- A spacer that carries a 1.8 mm bone wire above a fixator's ring, so that a clamp bolt can pinch it.
- Datum: the ring's upper face. The wire's axis must lie 5.8 mm above it and cross the bolt's axis; a second wire passes just above.
- Bolt: M8, through an 8.2 mm hole in the ring. Its head is 15 mm across, and has a groove 0.3 mm deep for the wire.
- Clamping force about 6 kN, all of it to go through the wire.
- On the patient for months, wet at times, after one steam cycle.
- Needed: 1,200 a year.

This is a ring under plain compression, so it is turned from 316 bar and then grooved across. Its 15 mm outside matches the bolt's head, and its 8.2 mm bore matches the hole in the ring.

The wire's height sets the groove. Its floor lies at 5.8 − 0.9 = 4.9 mm, and it is 2 mm wide, which lets a 1.8 mm wire drop in.

The total height decides whether the wire is held. With 0.3 mm of the wire in the head's groove, the head's face comes to 6.4 mm. I stop the seat at 6.2 mm, so 0.2 mm stays open and the head presses on the wire and not on the seat. A seat of 6.4 mm or more would take the force itself and leave the wire loose. The outer edges are broken by 0.2 mm.

CAD program (CadQuery, mm):

```python
"""Wire seat low."""

import cadquery as cq

HOLE_D = 8.2
LEAD_IN = 0.3  # at the mouths of bores
WIRE_D = 1.8
WIRE_LOW = 5.8
WIRE_HEAD_D = 15
WIRE_GROOVE = 2
WIRE_PROUD = 0.2
HEAD_GROOVE = 0.3  # the wire lies so deep in the bolt's head
HEAD_OVER_WIRE = WIRE_D / 2 - HEAD_GROOVE

edge = 0.2
wire_z = WIRE_LOW

# a plain round piece with its edges broken; the bore has its lead-in at the top
seat = (
    cq.Workplane("XY")
    .circle(WIRE_HEAD_D / 2)
    .circle(HOLE_D / 2)
    .extrude(wire_z + HEAD_OVER_WIRE - WIRE_PROUD)
    .faces("<Z or >Z")
    .edges(cq.selectors.RadiusNthSelector(1))
    .chamfer(edge)
    .faces(">Z")
    .edges(cq.selectors.RadiusNthSelector(0))
    .chamfer(LEAD_IN)
)

groove = (
    cq.Workplane("YZ")
    .center(0, wire_z - WIRE_D / 2 + WIRE_GROOVE)
    .rect(WIRE_GROOVE, 2 * WIRE_GROOVE)
    .extrude(WIRE_HEAD_D, both=True)
)

result = seat.cut(groove)
```
